Pressure end of a two-plunger pump for glycol ether cleaner at up to 70 °C: 6.3 L/min at 7 MPa, relief at 8.

- Datum: middle of the crankcase's flat top, 100 x 84; z along the 84, y up. M6 threads at x ±16, z ±34.
- Plungers: 18 across, at z ±18; their tips rise to y = 24.
- Round each plunger a guide's spigot, 25 across, stands 4 high. On it lies a seal 18 x 25 x 6 that this part must house.
- Each plunger has a suction and a delivery cartridge: M16 x 1, with a sealing nose of 12 from 21 to 29 deep and a side port 17 deep. Hexagon 22.
- One inlet and one outlet, both M10 x 1, on the same end.
- 12 a year.

A block of 316L, 90 x 84 x 44, holds everything with bores alone. A casting would save metal, but 12 a year don't pay for a pattern.

From below, each plunger has a bore of 25, 10.5 deep, for spigot and seal, with a 30 degree lead-in for the lips. The chamber above is 19 wide and ends at 31, which is 7 over the plunger's highest point. The seal is 6 high and the spigot 4, so in a bore 10 deep the seal would have no play, and the shoulder would pinch its lips. The bore's last 0.5 keeps them free.

The cartridges screw in from both sides at y = 26, suction at -x and delivery at +x. Two galleries of 7 run along z at x ±28, exactly where the side ports lie, so each joins both cartridges of its side. The flow in them is 2.7 m/s.

The bores of 12 for the cartridges' noses begin 21 deep, where the threads' drilled holes of 15 end. A sharp edge there would cut the noses' seals as they are screwed in, so each bore has a 30 degree lead-in too, 14 wide at its mouth and 1.7 long. That leaves 6.3 of the nose's 8 in the straight bore, for its seal.

At 8 MPa each seal bore lifts the head with 3.9 kN. If both did so at once, the four M6 bolts would see about 98 MPa. The thinnest wall, 3.7 mm, lies between a port's thread and a bolt hole.

CAD program (build123d, mm):

```python
"""Pump head."""

import math
from build123d import *

def both(half, about=0):
    """The two places that lie half to each side."""
    return (about - half, about + half)


def grid(us, vs):
    return [(u, v) for u in us for v in vs]


def shifted(points, du=0, dv=0):
    return [(u + du, v + dv) for u, v in points]


PITCH = {3: 0.5, 4: 0.7, 5: 0.8, 6: 1, 8: 1.25, 10: 1.5, 12: 1.75, 16: 2, 20: 2.5}
CLEAR = {3: 3.4, 4: 4.5, 5: 5.5, 6: 6.6, 8: 9, 10: 11, 12: 13.5, 16: 18}
SEAL_ENTRY, SEAL_ENTRY_ANGLE = 1, 30  # a bore that a seal enters is so much wider at its mouth, on each side
TAP_RUNOUT = 2  # pitches of drilled hole under a blind thread
SMALL_PORT = (10, 10)
PLUNGERS = grid([0], both(18))
CRANKCASE_L = 84
PLUNGER_SEAL = (25, 6)
GUIDE_SPIGOT = 4
SEAL_PLAY = 0.5  # over a plunger's seal, so that the shoulder doesn't pinch its lips
PUMP_HEAD_W, PUMP_HEAD_H, PUMP_CHAMBER, HEAD_BOLTS = 90, 44, (19, 31), grid(both(16), both(34))
CHECK_VALVE_Y, CHECK_VALVE_NOSE, GALLERY_X, GALLERY_D = 26, (12, 21, 29), both(28), 7  # the nose: its diameter, and how deep it begins and ends
CENTRE = [(0, 0)]


def raised(sketch, span, axis="Z", mode=Mode.ADD):
    low, high = sorted(span)
    plane = {"X": Plane.YZ.offset(low), "Y": Plane.XZ.offset(-high), "Z": Plane.XY.offset(low)}[axis]
    extrude(plane * sketch, high - low, dir=plane.z_dir, mode=mode)


def block(u, v, span, axis="Z", r=0, at=CENTRE, mode=Mode.ADD):
    with BuildSketch(mode=Mode.PRIVATE) as outline:
        with Locations(*shifted(at, sum(u) / 2, sum(v) / 2)):
            if r:
                RectangleRounded(abs(u[1] - u[0]), abs(v[1] - v[0]), r)
            else:
                Rectangle(abs(u[1] - u[0]), abs(v[1] - v[0]))
    raised(outline.sketch, span, axis, mode)


def boss(d, span, at=CENTRE, axis="Z", mode=Mode.ADD):
    with BuildSketch(mode=Mode.PRIVATE) as outline:
        with Locations(*at):
            Circle(d / 2)
    raised(outline.sketch, span, axis, mode)


def holes(d, span, at=CENTRE, axis="Z"):
    boss(d, span, at, axis, Mode.SUBTRACT)


def tapped(d, span, at=CENTRE, axis="Z", pitch=None):
    """Blind threads from span[0] to span[1], with the tap drill's hole under them."""
    (mouth, floor), pitch = span, pitch or PITCH[d]
    holes(d, span, at, axis)
    holes(tap_drill(d, pitch), (floor, floor + math.copysign(TAP_RUNOUT * pitch, floor - mouth)), at, axis)


def tap_drill(d, pitch):
    return math.ceil(round(10 * (d - pitch), 3)) / 10


def seal_entry(d, place, way):
    """The cone that leads a seal into a bore."""
    with BuildPart(mode=Mode.PRIVATE) as mouth, Locations(Plane(place, z_dir=way)):
        Cone(d / 2 + SEAL_ENTRY, d / 2, SEAL_ENTRY / math.tan(math.radians(SEAL_ENTRY_ANGLE)), align=(Align.CENTER, Align.CENTER, Align.MIN))
    add(mouth.part, mode=Mode.SUBTRACT)


def point(axis, level, u, v):
    return {"X": (level, u, v), "Y": (u, level, v), "Z": (u, v, level)}[axis[-1]]


PIECES = {}
WETTED = ("stainless steel 316L", "polished stainless steel")


def listed(maker, entry, name=None):
    maker.piece = name or maker.__name__.removeprefix("make_").replace("_", " ").capitalize()
    PIECES[maker.piece] = entry
    return maker


def made(stock, **more):
    return lambda maker: listed(maker, {"folder": maker.__name__.removeprefix("make_"), "material": stock[0], "finish": stock[1], **more})


def female(d, span, at=CENTRE, axis="Z", pitch=None, outside=False):
    return [{"male": outside, "d": d, "pitch": pitch or PITCH[d], "from": point(axis, span[0], *p), "to": point(axis, span[1], *p)} for p in at]


CHECK_VALVES = shifted(PLUNGERS, CHECK_VALVE_Y)
CHECK_VALVE_TAPS = [(side * PUMP_HEAD_W / 2, side * (PUMP_HEAD_W / 2 - CHECK_VALVE_NOSE[1] + TAP_RUNOUT)) for side in (-1, 1)]
GALLERIES, GALLERY_TAP = grid(GALLERY_X, [CHECK_VALVE_Y]), (-CRANKCASE_L / 2, SMALL_PORT[1] - CRANKCASE_L / 2)


@made(WETTED, threads=[thread for span in CHECK_VALVE_TAPS for thread in female(16, span, CHECK_VALVES, "X", 1)] + female(10, GALLERY_TAP, GALLERIES, pitch=1))
def make_pump_head():
    """Lies on the crankcase at y = 0. Each chamber has a check valve to either side; the gallery at -X feeds both, and the one at +X collects from both."""
    (nose_d, nose_start, nose_end), half = CHECK_VALVE_NOSE, PUMP_HEAD_W / 2
    with BuildPart() as head:
        block(both(half), (0, PUMP_HEAD_H), both(CRANKCASE_L / 2))
        holes(CLEAR[6], (0, PUMP_HEAD_H), HEAD_BOLTS, "Y")
        holes(PLUNGER_SEAL[0], (0, GUIDE_SPIGOT + PLUNGER_SEAL[1] + SEAL_PLAY), PLUNGERS, "Y")
        for x, z in PLUNGERS:
            seal_entry(PLUNGER_SEAL[0], (x, 0, z), (0, 1, 0))
        holes(PUMP_CHAMBER[0], (0, PUMP_CHAMBER[1]), PLUNGERS, "Y")
        holes(GALLERY_D, both(half), CHECK_VALVES, "X")
        for side, thread in zip((-1, 1), CHECK_VALVE_TAPS):
            tapped(16, thread, CHECK_VALVES, "X", 1)
            holes(nose_d, (side * half, side * (half - nose_end - 1)), CHECK_VALVES, "X")
            for y, z in CHECK_VALVES:
                seal_entry(nose_d, (side * (half - nose_start), y, z), (-side, 0, 0))
        tapped(10, GALLERY_TAP, GALLERIES, pitch=1)
        holes(GALLERY_D, (GALLERY_TAP[0], PLUNGERS[1][1]), GALLERIES)
    return head.part


result = make_pump_head()
```
